The wraparound cover of a medical console has to be fixed to the frame with no screw showing outside.

Requirements for the piece that joins them:
- The cover is 3 mm ABS. Its inner face is upright and curved to a radius of about 2.1 m.
- The frame offers horizontal 6 mm steel plates with M5 threads, 12.1 mm in from the cover's inner face.
- Screws are driven from above.
- The formed cover may sit up to 0.8 mm off its nominal place.
- A tug of 100 N on the cover may land on one piece.
- Six per console, 360 a year.

The joint needs a bonding face for the cover and a screw hole for the plate, and a plain block gives both. I make it of ABS like the cover, so one adhesive suits both sides and they expand together. It is sawn from 24 mm square bar and drilled, with no tooling.

Over 24 mm, a wall of 2.1 m radius departs from flat by only 0.03 mm, so the bonding face stays flat. It measures 24 x 20 mm; 100 N on 480 mm² is 0.2 MPa.

The hole is 6.6 mm for an M5 screw, which lets the cover shift 0.8 mm each way before it is tightened. At 20 mm height, an M5 x 25 screw leaves 5 mm for the plate's thread.

The model, in build123d:

```python
"""Cleat."""

from build123d import *

UP = (0, 0, 1)
DOWN = (0, 0, -1)
ON_BASE = (Align.CENTER, Align.CENTER, Align.MIN)
CLEAR = {2: 2.4, 2.5: 2.9, 3: 3.4, 4: 4.5, 5: 5.5, 6: 6.6, 8: 9}
CLEAT = 24
CLEAT_H = 20


def facing(point, way, x_dir=None):
    """A place at point whose z axis looks that way."""
    return Plane(point, x_dir=x_dir, z_dir=way).location


def boss(d, length, points, way=UP, mode=Mode.ADD):
    with Locations(*[facing(p, way) for p in points]):
        Cylinder(d / 2, length, align=ON_BASE, mode=mode)


def drill(d, depth, points, way=DOWN):
    boss(d, depth, points, way, Mode.SUBTRACT)


with BuildPart() as cleat:
    Box(CLEAT, CLEAT, CLEAT_H, align=ON_BASE)
    drill(CLEAR[6], CLEAT_H, [(0, 0, CLEAT_H)])

result = cleat.part
```
